- In a small robot with a hinged head, leads rise in each rear corner of the body and cross to the head. This part holds them in place there while the head swings through 180°.
- Datum: the middle of the bundle, 5 mm below the body's top edge.
- Rear wall, 2.7 mm thick: inner face 6.5 mm behind the datum. Side wall: 8 mm outward. On one side a plate that frames a switch lies against that wall: its face is 5.3 mm outward, and its top 2.5 mm below the body's top edge. Battery holder: 6.5 mm inward; it must lift out past the guide.
- Bundle: up to six wires of 1 mm, as two flat three-core leads, and two of 1.3 mm.
- The leads have 7.6 × 2.5 × 14 mm plugs on them. On one side a switch right below leaves no way for a plug to come up.
- Load: a light tug on the leads.
- 1,000 a year, in dry rooms.

A closed eye would have to be threaded from below, and the switch prevents that. So the eye is open: a 2 mm mouth at the front lets the leads in sideways with their plugs on. A flat lead goes in edge first, and the 1.3 mm wires pass singly.

The eye is 5.4 × 9 mm with 1 mm corners. The wires fill about 7.4 of its 48 mm², which leaves room to lay them in and to tack them with hot-melt. That tack, not the eye's shape, takes a tug.

A 2 mm rim makes the piece 9.4 × 13 mm. It stays 1.8 mm clear of the battery holder and 3.3 mm clear of the side wall, but only 0.6 mm clear of the switch's plate, so the rim has no room to grow outward. One finger, 5.3 mm wide and a sheet deep, is glued into a slot in the rear wall, and the rim's rear edge butts on that wall. It is laser-cut from 2.7 mm MDF.

The part in FreeCAD (millimetres):

```python
"""Lead guide. An open eye beside the hinge: the leads rise through it, clear of the battery holder and of the closing walls"""

import FreeCAD as App
import Part
from FreeCAD import Vector

T = 2.7  # thin MDF, a stock size in Korea; set to each batch of sheet, as the laser's kerf is
BOX_FINGER = 2 * T
GLUE_PLAY = 0.1  # comes off the width of each finger
ROOM = 60
INNER = ROOM / 2
LEAD_EYE_W, LEAD_EYE_L, LEAD_EYE_R, LEAD_EYE_RIM = 5.4, 9, 1, 2
LEAD_EYE_MOUTH = 2  # the leads are laid in from the front, with their plugs on
LEAD_EYE_Y = INNER - LEAD_EYE_RIM - LEAD_EYE_L / 2
ALONG_X = 0


def panel(x0, x1, y0, y1):
    return Part.makeBox(x1 - x0, y1 - y0, T, Vector(x0, y0, 0))


def fingers(middles, way, count, width, depth=T):
    """Rows of fingers, most of them one sheet deep."""
    shapes = []
    for x, y in middles:
        row = App.Placement(Vector(x, y, 0), App.Rotation(Vector(0, 0, 1), way))
        for i in range(count):
            middle = (2 * i - count + 1) * width
            half = (width - GLUE_PLAY) / 2
            finger = panel(middle - half, middle + half, -depth / 2, depth / 2)
            shapes.append(finger.transformed(row.toMatrix()))
    return shapes


half_w = LEAD_EYE_W / 2 + LEAD_EYE_RIM
half_l = LEAD_EYE_L / 2 + LEAD_EYE_RIM
guide = panel(-half_w, half_w, -half_l, half_l)

eye = panel(-LEAD_EYE_W / 2, LEAD_EYE_W / 2, -LEAD_EYE_L / 2, LEAD_EYE_L / 2)
eye = eye.makeFillet(LEAD_EYE_R, [e for e in eye.Edges if e.BoundBox.ZLength > T / 2])
guide = guide.cut(eye)
guide = guide.cut(panel(-LEAD_EYE_MOUTH / 2, LEAD_EYE_MOUTH / 2, -half_l, 0))

guide = guide.fuse(fingers([(0, INNER - LEAD_EYE_Y + T / 2)], ALONG_X, 1, BOX_FINGER))

result = guide.removeSplitter()
Part.show(result)
```
